A steel can holds a motor at one end and gears at the other. This part divides them, carries flux from the can's wall to four poles, and supports the gear pins. Datum: motor axis and the gear-side face, heights toward the magnet.

- Can: bore 48.8, with a ledge 0.2 wide at height 1.0; flux needs close contact.
- Magnet: 24 across, heights 1.75-10.15; the can's end is at 10.9. Pole faces 0.4 off the magnet at 32, 120, 192 and 320 degrees.
- Coil body: bore 27.66 round the poles; its 2.4 peg at (17.9, -6.5) sets the angle.
- Rotor neck: 7.7 across, passes through the centre.
- Gear pins, ends 2.03, held firmly at (-1.14, 10.44), (-10.70, 5.43) and (-11.60, -8.20); about 40 N on the worst, shared with the cover.
- Plastic shaft bearing at (0, -14.5), 5 mm spigot, retained from the coil side, flush.

Yearly need: 500,000.

Flux and pressed pins both want steel. I use 1 mm DC01, pierced, lanced, bent and blanked in a progressive die, then zinc-plated.

The disc is 48.84 mm across, 0.04 mm tight in the bore, so flux meets no gap at the wall. The claws are lanced outward from the middle. That leaves the centre whole for the 10 mm rotor hole and for the pins, which stand between the claws' openings. No claw falls near the shaft bearing at 270 degrees, so its hole has solid metal round it.

Each claw tapers from 6 to 4 mm and rises 7.8 mm from the plate, ending 2.1 mm short of the can's end. The pin holes are reamed to 2.0 mm for a 0.03 mm press fit, since a pierced hole varies too much for that. A 90-degree countersink, 6 mm across on the coil side, lets the bearing's spigot be spread flush. Of two opposite 2.5 mm holes, one takes the peg.

The model, in build123d:

```python
"""Pole plate."""

from math import acos, atan2, cos, degrees, dist, pi, radians, sin
from build123d import *

SHEET = 0.8
CAN_R = 25
STEP = 0.2  # the wall is ironed so much thinner round the gears, and the pole plate seats on the step
SHAFT_AT = (0, -14.5)
SEAT_SPIGOT = 5
SEAT_SINK = 6
PLATE_T, PLATE_TIGHT, PLATE_HOLE = 1, 0.04, 10
INDEX_D, INDEX_R, INDEX_ANGLE = 2.5, 19, -20  # the bobbin's pegs key the plate to the cup here
POLES, AIR_GAP = 10, 0.4
CLAW_ROOT, CLAW_TIP, CLAW_H, CLAW_BEND, K_FACTOR = 6, 4, 7.8, 0.5, 0.38
NO_CLAW, LAGGING, LAG = 264, 4, 16  # the four claws after the empty place lag: little detent is left, and it parks the rotor off dead centre
MAGNET_R = 12
PIN_D = 2
MESHES = (  # module, pinion teeth, wheel teeth, the wheel's faces above the cover
    (0.6, 10, 25, (0.5, 1.7)),
    (0.6, 12, 24, (2.3, 4.1)),
    (0.7, 13, 26, (4.7, 7.1)),
    (0.8, 11, 22, (0.5, 4.1)),
)
PIN_2_R, PIN_3_R = 12, 14.2  # the pins stand between the plate's windows
RIM_T = SHEET - STEP
PLATE_D = 2 * (CAN_R - RIM_T) + PLATE_TIGHT
CLAW_R = MAGNET_R + AIR_GAP
CLAWS = [NO_CLAW + n * 360 / POLES - LAG * (n <= LAGGING) for n in range(1, POLES)]  # the cup's and the plate's in turn
PLATE_ROOTS = [Rot(0, 0, a) * Pos(CLAW_R - CLAW_BEND, 0, 0) for a in CLAWS[1::2]]
UP = (Align.CENTER, Align.CENTER, Align.MIN)


def polar(r, angle):
    return r * cos(radians(angle)), r * sin(radians(angle))


def bearing(a, b):
    return degrees(atan2(b[1] - a[1], b[0] - a[0]))


def meet(a, from_a, b, from_b):
    """The point at these distances from a and b, left of the line from a to b."""
    span = dist(a, b)
    x, y = polar(from_a, bearing(a, b) + degrees(acos((from_a**2 + span**2 - from_b**2) / (2 * from_a * span))))
    return a[0] + x, a[1] + y


CENTRE = (0, 0)
SPANS = [module * (driving + driven) / 2 for module, driving, driven, _ in MESHES]
PIN_3 = meet(SHAFT_AT, SPANS[3], CENTRE, PIN_3_R)
PIN_2 = meet(PIN_3, SPANS[2], CENTRE, PIN_2_R)
PINS = [meet(PIN_2, SPANS[1], CENTRE, SPANS[0]), PIN_2, PIN_3]
INDEX_AT = [polar(INDEX_R, INDEX_ANGLE + a) for a in (0, 180)]


def bend_allowance(t):
    return pi / 2 * (CLAW_BEND + K_FACTOR * t)


def claw_flat(t):
    """Outline of a claw before it is bent, from its root along x."""
    bend, tip = bend_allowance(t), bend_allowance(t) + CLAW_H - CLAW_BEND
    side = [(0, CLAW_ROOT / 2), (bend, CLAW_ROOT / 2), (tip, CLAW_TIP / 2)]
    return [(x, -y) for x, y in side] + side[::-1]


def claw_window(t):
    """The opening that a claw leaves."""
    with BuildPart() as window:
        with BuildSketch():
            Polygon(*claw_flat(t), align=None)
        extrude(amount=t)
    return window.part


def claw(t):
    """A tapered claw, bent up from a sheet that lies on z = 0."""
    with BuildPart() as finger:
        with BuildSketch(Plane.YZ.offset(CLAW_BEND)):
            with Locations((0, t + CLAW_BEND)):
                Polygon((-CLAW_ROOT / 2, 0), (CLAW_ROOT / 2, 0), (CLAW_TIP / 2, CLAW_H - CLAW_BEND), (-CLAW_TIP / 2, CLAW_H - CLAW_BEND), align=None)
        extrude(amount=t)
        revolve(finger.faces().sort_by(Axis.Z)[0], Axis((0, 0, t + CLAW_BEND), (0, 1, 0)), 90)
    return finger.part


with BuildPart() as plate:
    Cylinder(PLATE_D / 2, PLATE_T, align=UP)
    for d, places in (PLATE_HOLE, [CENTRE]), (INDEX_D, INDEX_AT), (PIN_D, PINS):
        with Locations(places):
            Hole(d / 2)
    with Locations((*SHAFT_AT, PLATE_T)):
        CounterSinkHole(SEAT_SPIGOT / 2, SEAT_SINK / 2, counter_sink_angle=90)
    with Locations(PLATE_ROOTS):
        add(claw_window(PLATE_T), mode=Mode.SUBTRACT)
        add(claw(PLATE_T))

result = plate.part
```
